Somebody lying face down needs support under the ankles. This is the core of a loose cushion that lies across a massage bed.

- Two ankles, 260 mm apart, about 120 N each. They must not roll off sideways, and the legs come in from one side and leave at the other.
- It lies on a flat, soft mattress 640 wide, must not roll, and must stay within 600 x 200 x 130.
- A 1 mm leather cover is glued all round it. At each ankle the cover has an opening, and a second 1 mm patch, 114 wide, lies under the opening's rim. The patch runs over the top and down both flanks to 60 above the mattress. No step may show.
- 200 a year.

A full roller would wander on a soft mattress, so I give it a round back on a flat base: a crown of 93 mm radius over a foot 186 wide. It is 538 long and 118 high, which the cover brings to 540 and 120.

Each ankle gets a saddle, 20 mm deep and about 93 wide at the crown. It curves two ways: it is hollow along the cushion, so the ankle stays put, and arched across it, so the shin and the instep lie on a curve. The arch isn't blended into the flanks: where it runs out, some 75 above the mattress, the surface turns by another 24 degrees, and a foot that hangs steeply touches this blunt foam edge. The model still has it; before the mould is cut, the edge must be rounded there to a radius of 20 mm, which takes off less than half a millimetre of foam.

The foam is also 1 mm lower wherever a patch lies. The patch's rim then slips under the cover without a ridge.

Shapes like these can't be cut from block foam with a straight wire, so the core is moulded. The mould parts 25 mm above the foam's base, where the cushion is widest, and both halves come away freely. Ends and lower edges are rounded, so the leather isn't stretched over corners.

The model, in CadQuery:

```python
"""Bolster foam."""

import cadquery as cq

LEATHER = 1
BOLSTER_LENGTH, BOLSTER_W, BOLSTER_H = 540, 188, 120
BOLSTER_EDGE, BOLSTER_FOOT = 10, 12

# the bolster's two ankle rests: each is a patch, so wide and down to that height, stitched under an opening in the cover
HOLLOW_X, HOLLOW_R, HOLLOW_DEEP, HOLLOW_SADDLE = 130, 65, 20, 140
PATCH_W, PATCH_LOW = 114, 60

# the bolster's round back, and its axis
CROWN_R = BOLSTER_W / 2
CROWN_Z = BOLSTER_H - CROWN_R
SADDLE_Z = BOLSTER_H - HOLLOW_DEEP - HOLLOW_SADDLE


def hollow(more):
    """The ring that shapes an ankle rest: it runs over the bolster's crown and out on both flanks."""
    return (
        cq.Workplane("XZ")
        .moveTo(0, SADDLE_Z - HOLLOW_SADDLE - HOLLOW_R)
        .circle(HOLLOW_R + more)
        .revolve(360, (0, SADDLE_Z, 0), (1, SADDLE_Z, 0))
    )


def plain_bolster(inset):
    r = CROWN_R - inset
    return (
        cq.Workplane("YZ")
        .moveTo(r, CROWN_Z)
        .threePointArc((0, CROWN_Z + r), (-r, CROWN_Z))
        .lineTo(-r, inset)
        .lineTo(r, inset)
        .close()
        .extrude(BOLSTER_LENGTH / 2 - inset, both=True)
        .edges("|X and <Z")
        .fillet(BOLSTER_FOOT - inset)
        .faces("<X or >X")
        .edges()
        .fillet(BOLSTER_EDGE - inset)
    )


def under_cover(inset):
    """The outside of an ankle rest's patch, or with an inset what lies under it."""
    return plain_bolster(LEATHER + inset).cut(hollow(inset))


def patch_room():
    """What an ankle rest and its patch take out of the foam."""
    return (
        cq.Workplane("XY", origin=(0, 0, PATCH_LOW))
        .box(PATCH_W, 2 * BOLSTER_W, 2 * BOLSTER_H - PATCH_LOW, centered=(True, True, False))
        .cut(under_cover(LEATHER))
    )


foam, room = plain_bolster(LEATHER), patch_room()
for side in (-1, 1):
    foam = foam.cut(room.translate((side * HOLLOW_X, 0, 0)))

result = foam
```
